Behind the faceplate of an underwater camera, something has to hold the lens glass against the water's push. Datum: the faceplate's rear face on the lens axis, forward positive.

The sapphire glass is 36 across and 2 thick, in a bore of 36.4. Its front lies at 7.3, on an O-ring that must stay squeezed; its rear is at 5.3. The camera's barrel, 30 across, reaches forward to 4.5 and must not be touched. Behind the datum the faceplate has a rim that leaves an opening of 40 x 37.4 with corners of 3.7. The metal inside that opening, round the bore, is free for fastening.

Ten metres of water give up to 100 N on the glass if the gas fill is lost. The space is dry, and stray light must not reach the lens. 120 a year.

The water pushes the glass inward, so the keeper is a sleeve that backs it from behind, on a flange screwed to the faceplate.

The sleeve is 36.2 outside and 31 inside. It bears on the glass's rim all round and leaves 0.5 mm round the barrel. It is 5.25 long and stops 0.05 short of the glass's nominal place. Bore depth, glass and sleeve can together stray by more than that, and screwing down would then pinch the sapphire. So measure the depth to each glass, laid in its bore without the O-ring, and mill its sleeve to 0.05 less. Screwing down can then not pinch the sapphire, and the O-ring loses only that 0.05 mm.

The flange is 39.7 x 37.1 and 1.5 thick, 0.15 clear of the rim on each side. Only at its corners is there enough metal outside the bore for a screw, so four M2 screws sit there, 16 mm off the axis both ways. The water's 100 N puts 25 N on each. The squeezed O-ring adds roughly 100 N more, so each takes some 50 N, which is little for an M2.

The outline is not round, so I mill it from aluminium flat bar in two set-ups. It is anodised black against reflections.

The part in FreeCAD (millimetres):

```python
"""Glass keeper."""

import FreeCAD as App
import Part
from FreeCAD import Vector

SIDES = (-1, 1)
CLEAR = {1.6: 1.8, 2: 2.4, 2.5: 2.9, 3: 3.4, 4: 4.5, 5: 5.5, 6: 6.6}
BODY_FRONT = -30
FACE_REAR = BODY_FRONT
SPIGOT_WALL = 2.5
LENS_D, GLASS_D, GLASS_Y = 30, 36, -37.3
KEEPER_SCREWS = [(a * 16, b * 16) for a in SIDES for b in SIDES]
POCKET_X = 22.5
POCKET_Z = 21.2
POCKET_R = 6.2


def camera_room(inset=0):
    """The mouth of the camera housing, in x and y; inset by SPIGOT_WALL, it is the opening in the faceplate's rim."""
    x, y, r = POCKET_X - inset, POCKET_Z - inset, POCKET_R - inset
    up = Vector(0, 0, 1)
    return Part.Face(Part.Wire([
        Part.makeLine(Vector(-x + r, -y, 0), Vector(x - r, -y, 0)),
        Part.makeCircle(r, Vector(x - r, -y + r, 0), up, 270, 360),
        Part.makeLine(Vector(x, -y + r, 0), Vector(x, y - r, 0)),
        Part.makeCircle(r, Vector(x - r, y - r, 0), up, 0, 90),
        Part.makeLine(Vector(x - r, y, 0), Vector(-x + r, y, 0)),
        Part.makeCircle(r, Vector(-x + r, y - r, 0), up, 90, 180),
        Part.makeLine(Vector(-x, y - r, 0), Vector(-x, -y + r, 0)),
        Part.makeCircle(r, Vector(-x + r, -y + r, 0), up, 180, 270),
    ]))


KEEPER_T, KEEPER_LONG = 1.5, FACE_REAR - GLASS_Y - 2.05


def make_glass_keeper():
    """Holds the lens glass on its O-ring against the water; its flange lies on z = 0, inside the faceplate's spigot."""
    outline = camera_room(SPIGOT_WALL + 0.15)
    flange = outline.extrude(Vector(0, 0, -KEEPER_T))
    keeper = flange.fuse(Part.makeCylinder((GLASS_D + 0.2) / 2, KEEPER_LONG))
    holes = [Part.makeCylinder(CLEAR[2] / 2, KEEPER_T + 2, Vector(x, y, -KEEPER_T - 1)) for x, y in KEEPER_SCREWS]
    bore = Part.makeCylinder((LENS_D + 1) / 2, KEEPER_T + KEEPER_LONG + 2, Vector(0, 0, -KEEPER_T - 1))
    return keeper.cut(holes + [bore]).removeSplitter()


result = make_glass_keeper()
Part.show(result)
```
